- Face of a welding carriage's control panel: it marks the selector's positions and frames the display.
- Datum: the panel's rear edge and the carriage's middle; x to the right, y up the slope, mm.
- Free panel area: x -8.5 to 109.5, y 0 to 69.
- Threaded bushes pass through: 12 mm at (10.5, 16) and (43.5, 16), 7 mm at (81, 21), 10 mm at (84, 51).
- The selector has 12 positions, 30 degrees apart, under a 21 mm knob.
- Digits 31 x 14 at (20, 53); five lamps at y 41.5, x 7 to 33, 6.5 apart.
- A red window, 38 x 24 x 1, is glued behind it at (20, 50).
- M3 screws at (102.5, 9), (102.5, 60), (-3, 45), (48, 45), (-1, 7), (-3, 63).
- Gloves, spatter, dust; the marks must not wear off.
- 1,500 a year.

Printed marks would wear under gloves and burn under spatter, so the scale is cut into the metal. The laser engraves twelve ticks, 0.3 mm wide and 0.3 deep, and cuts the outline and all holes in the same set-up, which keeps the scale true to the selector's hole. The ticks start about 12.4 mm from the selector's centre, outside the knob's 10.5 mm radius. They run all the way round, one for each position. The tick at 90 degrees, counted anticlockwise from x, comes nearest to the plate's edge and ends 0.85 mm inside it.

The plate is 1 mm aluminium, 115 x 64 mm, tumbled and painted black. The paint also blackens the ticks, which can't be read that way, so they are then filled with white enamel and the face is wiped clean while the enamel is wet. What stays in the ticks lies below the face, out of the gloves' reach. Spatter can still burn the enamel out of a tick, but the cut stays and can be filled again. The display opening, 33 x 14, is smaller than the window, so 2.5 mm of metal overlaps it at each side for the glue. The lamps shine through 2.2 mm holes. Bush holes have 0.2 mm of play, and the six screw holes are 3.4 mm.

The model, in FreeCAD:

```python
"""Legend plate."""

import math
import FreeCAD as App
import Part
from FreeCAD import Vector

UP = Vector(0, 0, 1)
CLEARANCE_HOLE = {3: 3.4, 4: 4.5, 5: 5.5, 6: 6.6, 8: 8.5}
TOGGLE_AT, START_AT, DIAL_AT, SELECTOR_AT = (10.5, 16), (43.5, 16), (81, 21), (84, 51)  # on the panel: x, and up the slope
DIGITS_AT = (20, 53)
DIGITS = (33, 14)
LAMPS = [(20 + 6.5 * k, 41.5) for k in range(-2, 3)]
DISPLAY_SCREWS, LEGEND_SCREWS, LEGEND_CORNERS = [(-3, 45), (48, 45)], [(102.5, 9), (102.5, 60)], [(-1, 7), (-3, 63)]
LEGEND_X, LEGEND_B, LEGEND_T = (-7, 108), (3, 67), 1


def polar(radius, degrees):
    return radius * math.cos(math.radians(degrees)), radius * math.sin(math.radians(degrees))


def between(x, y, height, radius):
    """A block on z = 0 with rounded upright edges."""
    block = Part.makeBox(x[1] - x[0], y[1] - y[0], height, Vector(x[0], y[0], 0))
    upright = [e for e in block.Edges if e.BoundBox.ZLength > height / 2]
    return block.makeFillet(radius, upright)


def slot(a, b, width):
    """A face with round ends centred on a and b."""
    a, b = Vector(*a, 0), Vector(*b, 0)
    along = (b - a).normalize() * (width / 2)
    across = Vector(-along.y, along.x, 0)
    edges = [
        Part.Arc(a + across, a - along, a - across).toShape(),
        Part.LineSegment(a - across, b - across).toShape(),
        Part.Arc(b - across, b + along, b + across).toShape(),
        Part.LineSegment(b + across, a + across).toShape(),
    ]
    return Part.Face(Part.Wire(edges))


PANEL_HOLES = [(TOGGLE_AT, 12.2), (START_AT, 12.2), (DIAL_AT, 7.2), (SELECTOR_AT, 10.2)]
SELECTOR_TICKS = [(polar(12.5, a), polar(15, a)) for a in range(0, 360, 30)]  # one for each position; filled with white enamel after painting

plate = between(LEGEND_X, LEGEND_B, LEGEND_T, 2)

digits_x = (DIGITS_AT[0] - DIGITS[0] / 2, DIGITS_AT[0] + DIGITS[0] / 2)
digits_y = (DIGITS_AT[1] - DIGITS[1] / 2, DIGITS_AT[1] + DIGITS[1] / 2)
cuts = [between(digits_x, digits_y, LEGEND_T, 1)]

holes = PANEL_HOLES + [(p, 2.2) for p in LAMPS]
holes += [(p, CLEARANCE_HOLE[3]) for p in LEGEND_SCREWS + DISPLAY_SCREWS + LEGEND_CORNERS]
for point, d in holes:
    cuts.append(Part.makeCylinder(d / 2, LEGEND_T, Vector(*point, 0)))

for a, b in SELECTOR_TICKS:
    tick = slot(a, b, 0.3).extrude(UP * 0.3)
    cuts.append(tick.translated(Vector(*SELECTOR_AT, LEGEND_T - 0.3)))

result = plate.cut(cuts)
Part.show(result)
```
